- Conducts one phase, 840 A, from a flexible link to a circuit breaker. 60 a year.
- Datum: x = 0 on the breaker terminal's left face, y = 0 on its bolt line, z = 0 at its middle.
- Breaker: two M12 bolts at z = ±20.
- Link: tinned copper, 80 wide, against the plane y = 290. M12 bolts at x = −692.5, z = −20 and x = −652.5, z = 20.
- A guide slot 11 × 80 at x = −508 to −498, centred on y = 295.
- A current transformer with an 82 × 12 window sits at x = −57, 40 long.
- A fuse holder's M8 stud screws in at y = 80, z = 0.
- The next phase runs parallel at y = 220. Earthed sheet lies at y = 348.
- Short circuit: 14 kA, 28 kA peak.
- Enclosed warm air.

The current transformer's window leaves room for an 80 × 10 bar, and in aluminium that gives 840/800 = 1.05 A/mm². Copper isn't needed. I choose 6101-T6, a conductor alloy with useful strength.

A short circuit pushes the phases apart with 0.87 × 2×10⁻⁷ × 28,000²/0.075 = 1.8 kN/m. Over the 0.49 m from guide to corner that is 55 N m, or 41 MPa across the 10 mm thickness. No further support is needed.

One bend makes the L, with a 25 mm inside radius to spare the hard alloy. The bend starts beyond the current transformer, which slides on from the link's end.

Bolt holes are 13.5 mm. The fuse's hole is tapped M8 right through the 10 mm. Tin where the bar meets copper prevents corrosion.

The model, in CadQuery:

```python
"""Entry bar L3. The brief's datum lies at x = 227.5, y = -600, z = 0 here."""

import cadquery as cq

CLEAR = {4: 4.5, 5: 5.5, 6: 6.6, 8: 9, 10: 11, 12: 13.5, 16: 17.5}  # ISO 273 clearance holes
BAR_W, BAR_T, BAR_PITCH = 80, 10, 40  # DIN 43673 bar end 80
BAR_R = 25
POLE_XS = (-20, 65, 150, 235)
BLADE_T = 15
ENTRY_BOLT_Y = -600
ENTRY_YS, DROP_X = (-530, -455, -380, -305), -445
FUSE_Y = -520


def entry_bar(pole):
    """From the flexible link, through the guide slot, to the breaker's terminal."""
    x, y = POLE_XS[pole] - BLADE_T / 2, ENTRY_YS[pole] + BAR_T / 2
    start, end = DROP_X - BAR_W / 2, ENTRY_BOLT_Y - 20
    bend = BAR_R + BAR_T
    half = BAR_PITCH / 2

    bar = (
        cq.Workplane("XY")
        .moveTo(start, y)
        .lineTo(x - bend, y)
        .tangentArcPoint((x, y - bend), relative=False)
        .lineTo(x, end)
        .lineTo(x - BAR_T, end)
        .lineTo(x - BAR_T, y - bend)
        .tangentArcPoint((x - bend, y - BAR_T), relative=False)
        .lineTo(start, y - BAR_T)
        .close()
        .extrude(BAR_W / 2, both=True)
    )

    # Two bolts on the diagonal, where bars cross.
    cross_lap = (
        cq.Workplane("XZ", origin=(DROP_X, y, 0))
        .pushPoints([(-half, -half), (half, half)])
        .circle(CLEAR[12] / 2)
        .extrude(BAR_T)
    )
    terminal = cq.Workplane("YZ", origin=(x - BAR_T, 0, 0))
    bolts = (
        terminal.pushPoints([(ENTRY_BOLT_Y, -half), (ENTRY_BOLT_Y, half)])
        .circle(CLEAR[12] / 2)
        .extrude(BAR_T)
    )
    bar = bar.cut(cross_lap).cut(bolts)
    if pole:
        bar = bar.cut(terminal.center(FUSE_Y, 0).circle(8 / 2).extrude(BAR_T))
    return bar


result = entry_bar(3)
```
